In each pole of a breaker, an upright copper strap carries the trip unit. This part steadies the strap in the case and carries a rocking armature. Depths count forward from the strap's rear face, heights from the axis of a 4 mm stay rivet through the strap.

- Lie against the rear of the strap, which is 20 mm wide and leans forward from a height of 16.5 mm.
- The chamber is 25 mm wide. Its side walls have slots, 28.8 mm across both and 1.8 mm thick, open at the top and starting at a height of 4 mm.
- A 9 mm insulating washer under the stay's head bears on this part; the stay itself must not touch it.
- The armature rocks by 11° about an axis at depth 13, height 21.5. It is 21 mm wide and 2 mm thick; its ears reach 12.3 mm to each side and begin 1 mm below the axis. Ribs of the breaker's cover, their undersides at a height of 25 mm, keep the ears down.
- Tightening a cable lug on the strap with 28 N m must not shift the trip unit.
- The part must not divert the armature's magnetic field.
- 60,000 a year.

Ordinary steel would lead the magnetic field past the armature, so the plate is stainless steel 304, 1.5 mm thick, stamped and folded in one die.

The back is brazed flat to the strap. Two ears, 28 mm across, drop into the case's slots, so a twist from the lug goes into the case and not into the trip unit. Below them a tail, 11 mm wide, backs the washer. It has an open slot of 4.8 mm, which leaves 0.4 mm round the stay.

Two legs fold forward above the ears, 21.6 mm apart inside, so the armature has 0.3 mm on each side. Each has a notch 2.5 mm wide, open at the top, into which the armature's ears simply drop. The notch's rear wall leans back by about 13° above the axis, more than the 11° that the armature rocks.

The model, in OpenSCAD:

```openscad
/* Support plate. Backs the load strap and stands with its ears in the case, so that tightening a lug can't shift the bimetal.
The armature rocks in a notch of each leg. It is not magnetic.
y points forward and z up; the strap's rear face lies at y = -57, the stay's axis at z = 20.5. */

$fn = 96;
eps = 0.01;

SIDES = [-1, 1];
BAR_T = 3;
STEEL = 1.5;
RISER_Y = -55.5;
STAY_Z = 20.5;
STAY_HOLE_D = 4.8;
ARMATURE_AT = [-44, 42];
ARMATURE_T = 2;
ARMATURE_EAR_ZS = [-1, 3];
NOTCH_PLAY = 0.25;
SUPPORT_HALF = 14;
SUPPORT_EAR_ZS = [25, 35];
SUPPORT_Y = RISER_Y - (BAR_T + STEEL) / 2;
SUPPORT_TAIL = [5.5, 17.5];
SUPPORT_R = 1.5;
SUPPORT_LEG_X = 10.8;
SUPPORT_LEG_ZS = [38, 44.6];
SUPPORT_HORN_Y = -40.5;
SUPPORT_PILOT_D = 3;

// The points that round a corner p between its neighbours a and b; p[2] is the radius.
function corner(a, p, b) =
    let (at = [p[0], p[1]],
         before = at - [a[0], a[1]],
         after = [b[0], b[1]] - at,
         way = before / norm(before),
         turn = atan2(cross(before, after), before * after),
         hand = sign(turn),
         r = p[2],
         middle = at - way * r * tan(abs(turn) / 2) + hand * r * [-way[1], way[0]],
         start = atan2(way[1], way[0]) - hand * 90,
         steps = ceil($fn * abs(turn) / 360))
    r == 0 ? [at] :
    [for (i = [0:steps]) middle + r * [cos(start + turn * i / steps), sin(start + turn * i / steps)]];

// A face inside corner points [u, v, radius].
module outline(points) {
    n = len(points);
    polygon([for (i = [0:n - 1]) each corner(points[(i + n - 1) % n], points[i], points[(i + 1) % n])]);
}

// Corner points of the right half, joined to their mirror image.
function both_sides(half) = concat(
    [for (i = [len(half) - 1:-1:0]) [-half[i][0], half[i][1], half[i][2]]],
    half);

function around(middle, width) = [middle - width / 2, middle + width / 2];

SUPPORT_WEB = SUPPORT_LEG_X - SUPPORT_R;
SUPPORT_ROOT = SUPPORT_Y + STEEL / 2 + SUPPORT_R;
SUPPORT_SIDE = [
    [STAY_HOLE_D / 2, STAY_Z + STAY_HOLE_D / 2, 2],
    [STAY_HOLE_D / 2, SUPPORT_TAIL[1], 0.75],
    [SUPPORT_TAIL[0], SUPPORT_TAIL[1], 1],
    [SUPPORT_TAIL[0], SUPPORT_EAR_ZS[0], 1],
    [SUPPORT_HALF, SUPPORT_EAR_ZS[0], 1],
    [SUPPORT_HALF, SUPPORT_EAR_ZS[1], 1],
    [SUPPORT_WEB, SUPPORT_EAR_ZS[1], 1],
    [SUPPORT_WEB, SUPPORT_LEG_ZS[1], 0]
];
SEAT_YS = around(ARMATURE_AT[0], ARMATURE_T + 2 * NOTCH_PLAY);
SEAT_Z = ARMATURE_AT[1] + ARMATURE_EAR_ZS[0] - NOTCH_PLAY;
SUPPORT_LEG = [
    [SUPPORT_ROOT, SUPPORT_LEG_ZS[0], 0],
    [SEAT_YS[1], SUPPORT_LEG_ZS[0], 2],
    [SUPPORT_HORN_Y, SEAT_Z, 2],
    [SUPPORT_HORN_Y, SUPPORT_LEG_ZS[1], 0.75],
    [SEAT_YS[1], SUPPORT_LEG_ZS[1], 0.75],
    [SEAT_YS[1], SEAT_Z, 0.4],
    [SEAT_YS[0], SEAT_Z, 0.4],
    [SEAT_YS[0], ARMATURE_AT[1], 0],
    [SEAT_YS[0] - 0.6, SUPPORT_LEG_ZS[1], 0.75],
    [SUPPORT_ROOT, SUPPORT_LEG_ZS[1], 0]
];

side = SUPPORT_LEG_X + STEEL / 2;
channel = [
    [side + STEEL / 2, SUPPORT_Y - STEEL / 2, SUPPORT_R + STEEL],
    [side + STEEL / 2, SUPPORT_ROOT + 1, 0],
    [SUPPORT_LEG_X, SUPPORT_ROOT + 1, 0],
    [SUPPORT_LEG_X, SUPPORT_Y + STEEL / 2, SUPPORT_R]
];

module back() {
    translate([0, SUPPORT_Y + STEEL / 2, 0])
        rotate([90, 0, 0])
            linear_extrude(STEEL)
                outline(both_sides(SUPPORT_SIDE));
}

module bends() {
    translate([0, 0, SUPPORT_LEG_ZS[0]])
        linear_extrude(SUPPORT_LEG_ZS[1] - SUPPORT_LEG_ZS[0])
            outline(both_sides(channel));
}

module leg(s) {
    translate([s * side - STEEL / 2, 0, 0])
        rotate([90, 0, 90])
            linear_extrude(STEEL)
                outline(SUPPORT_LEG);
}

difference() {
    union() {
        back();
        bends();
        for (s = SIDES)
            leg(s);
    }
    translate([0, SUPPORT_Y, SUPPORT_LEG_ZS[0]])
        rotate([90, 0, 0])
            cylinder(d = SUPPORT_PILOT_D, h = STEEL + 2 * eps, center = true);
}
```
